Background: a small motor stands with its shaft downward above the floor of a bench instrument and drives a belt beneath itself. Something has to hold it there and let the fitter tension the belt.

Requirements, in mm from the motor's axis and the floor's top:
- Motor: 42 square, mounting face at z 45.5, spigot 22 across and 2 high, four M3 threads on a 31 square.
- Motor pulley: 16 across, below the face. The belt runs at z 33 toward -x, to a pulley 25 across and 69.7 away.
- Floor: M4 threads at x ±14, y ±38.
- The motor must shift at least 2 either way along x.
- Belt pull about 15 N; the motor weighs 0.3 kg.
- Screws into the floor are tightened from above with the motor in place.
- Yearly need: 300.

The belt has to leave sideways under the motor, so the bracket is a hat: a top, two legs and two feet, open along x. It is laser-cut and folded from 1.5 mm galvanised steel, 48 mm wide. No weld is needed.

The legs stand 54 mm apart inside. That clears the 42 mm motor's screws and both strands of the belt. Each leg is a 48 mm wide plate lying along the belt's pull, its stiff direction, so 15 N hardly moves it.

The top has a 22.3 mm hole, which centres the spigot, and four 3.4 mm holes for the motor's screws. The feet reach out to y ±45, so the floor screws lie outside the motor's body and a key reaches them from above.

Their slots are 9 x 4.5 mm along x. That gives an M4 screw 2.5 mm of shift either way to tension the belt.

The model, in build123d:

```python
"""Motor bracket."""

import math
from build123d import *

FOOT_H = 12
SHEET = 1.5
BEND_R = 1.5
FLOOR_Z = FOOT_H + SHEET
RACK_X = -48
THROW, PINS = 1, [(45, 75), (-45, 75), (0, 205)]  # the crank pins; the first is driven
SHAFTS = [(x, y + THROW) for x, y in PINS]
BASE_T = 20
BASE_TOP = FLOOR_Z + BASE_T
PULLEY_Z = BASE_TOP + 1.5
TEETH = 40
MOTOR_TEETH = 20
BELT_TEETH = 100
BELT_RUN = 2 * BELT_TEETH - TEETH - MOTOR_TEETH
CENTRES = (BELT_RUN + math.sqrt(BELT_RUN**2 - 8 * ((TEETH - MOTOR_TEETH) / math.pi) ** 2)) / 4
MOTOR_AT = (RACK_X + SHAFTS[0][0] + CENTRES, SHAFTS[0][1], PULLEY_Z + 24)
MOTOR_HOLES = [(x, y) for x in (-15.5, 15.5) for y in (-15.5, 15.5)]  # NEMA 17
BRACKET_W, BRACKET_SPAN, BRACKET_FOOT, BRACKET_H = 48, 54, 45, MOTOR_AT[2] - FLOOR_Z
BRACKET_SCREWS = [(x, y) for x in (-14, 14) for y in (-38, 38)]
CUT = Mode.SUBTRACT


def folded(points, t, r):
    """The section of a sheet of thickness t that is bent through the points of its middle line."""
    points = [Vector(p) for p in points]
    ways = [(b - a).normalized() for a, b in zip(points, points[1:])]
    turns = list(zip(ways[:1] + ways, ways + ways[-1:]))
    mitres = [(a + b).cross(Vector(0, 0, t / 2)) / (1 + a.dot(b)) for a, b in turns]
    with BuildSketch() as section:
        Polygon(*[p + m for p, m in zip(points, mitres)], *[p - m for p, m in zip(points, mitres)][::-1], align=None)
        for p, m, (a, b) in list(zip(points, mitres, turns))[1:-1]:
            outward = m if a.cross(b).Z > 0 else -m
            fillet(section.vertices().sort_by_distance(p + outward)[0], r + t)
            fillet(section.vertices().sort_by_distance(p - outward)[0], r)
    return section.sketch


y, low, high = (BRACKET_SPAN + SHEET) / 2, SHEET / 2, BRACKET_H - SHEET / 2
with BuildPart() as bracket:
    with BuildSketch(Plane.YZ):
        add(folded([(-BRACKET_FOOT, low), (-y, low), (-y, high), (y, high), (y, low), (BRACKET_FOOT, low)], SHEET, BEND_R))
    extrude(amount=BRACKET_W / 2, both=True)
    with BuildSketch():
        Circle(11.15)
        with Locations(*MOTOR_HOLES):
            Circle(1.7)
        with Locations(*BRACKET_SCREWS):  # slots, to tension the belt
            SlotOverall(9, 4.5)
    extrude(amount=BRACKET_H, mode=CUT)

result = bracket.part
```
